- The disc sits on the end of an engine shaft. It moves an air displacer and drives a generator by belt.
- All distances run inward from its outer face, or out from the shaft axis.
- Shaft 3.99 mm, ending at the outer face. Its flat for an M3 × 5 set screw is centred 2.3 mm in, opposite the crank pin.
- Crank pin: 2 × 10 mm hardened dowel at 6.4 mm radius, standing 5 mm out.
- Belt: round, soft, 1.5 mm, in the plane 5 mm in. It pulls about 0.4 N a strand. The driven pulley's pitch diameter is 8.3 mm, and it must turn at least twice as fast.
- Bearing face 8 mm in; touch only its 5.2 mm inner ring.
- Pin load 2 N, up to 1,500 rpm, room air.
- Yearly need: 10,000.

Turning the pulley twice as fast as the disc needs a pitch diameter of at least 16.6 mm, but the pin decides the size. From the axis outward come 6.4 mm of throw, 1 mm of pin, 0.8 mm of wall and a groove 0.8 mm deep, which make a 9 mm radius. The disc is therefore 18 mm across, and the belt runs at 17.9 mm, a step-up of 2.16.

It is turned from aluminium 6061, then drilled and tapped. The loads are small, and aluminium holds the M3 thread over more than 4 mm.

The groove is 1.6 mm wide with a round bottom for the 1.5 mm cord. The screw hole fits between face and groove, with 0.8 mm and 0.4 mm left.

The pin presses into a 1.98 mm blind hole. The disc is 7.2 mm thick, and a 5.2 mm boss carries on to 7.95 mm, so it runs on the inner ring with 0.05 mm play.

CAD program (CadQuery, mm):

```python
"""Crank disc. Outer face at z = 0, crank pin toward +x, set screw from -x."""

from math import radians, tan
import cadquery as cq

DISPLACER_THROW = 6.4
M3 = 3
PRESS = 0.02  # nominal interference of the crank pin in its hole
FRAME_T = 10
PIN_D = 2  # ISO 8734 hardened pins
PIN_SEAT = PIN_D - PRESS
PIN_SUNK = 5
SHAFT_D, SHAFT_L = 4, 28
FLANGE_T = 1
RING_D = 5.2
DISC_D, DISC_T, DISC_SCREW, DISC_GROOVE = 18, 7.2, 2.3, 5  # the last two from its face
END_PLAY = 0.05
THRUST = (SHAFT_L - FRAME_T) / 2 - FLANGE_T - END_PLAY  # from a shaft end to a thrust face
GROOVE_W = 1.6


def point(d):
    """Length of a 118 degree drill point."""
    return d / 2 / tan(radians(59))


def drilled(d, depth):
    """A blind hole with its drill point, from z = 0 downward."""
    return (
        cq.Workplane("XZ")
        .polyline([(0, 0), (0, -depth - point(d)), (d / 2, -depth), (d / 2, 0)])
        .close()
        .revolve(360, (0, 0), (0, 1))
    )


ring = cq.Workplane("XY").circle(RING_D / 2).extrude(-THRUST)
groove = (
    cq.Workplane("XZ")
    .moveTo(DISC_D / 2, -DISC_GROOVE)
    .circle(GROOVE_W / 2)
    .revolve(360, (0, 0), (0, 1))
)
bore = cq.Workplane("XY").circle(SHAFT_D / 2).extrude(-THRUST)
screw = (
    cq.Workplane("YZ", origin=(-DISC_D / 2, 0, -DISC_SCREW))
    .circle(M3 / 2)
    .extrude(DISC_D / 2)
)

disc = (
    cq.Workplane("XY")
    .circle(DISC_D / 2)
    .extrude(-DISC_T)
    .edges("%CIRCLE")
    .chamfer(0.3)
    .union(ring)
    .cut(groove)
    .cut(bore)
    .cut(drilled(PIN_SEAT, PIN_SUNK + 0.5).translate((DISPLACER_THROW, 0, 0)))
    .cut(screw)
)

result = disc
```
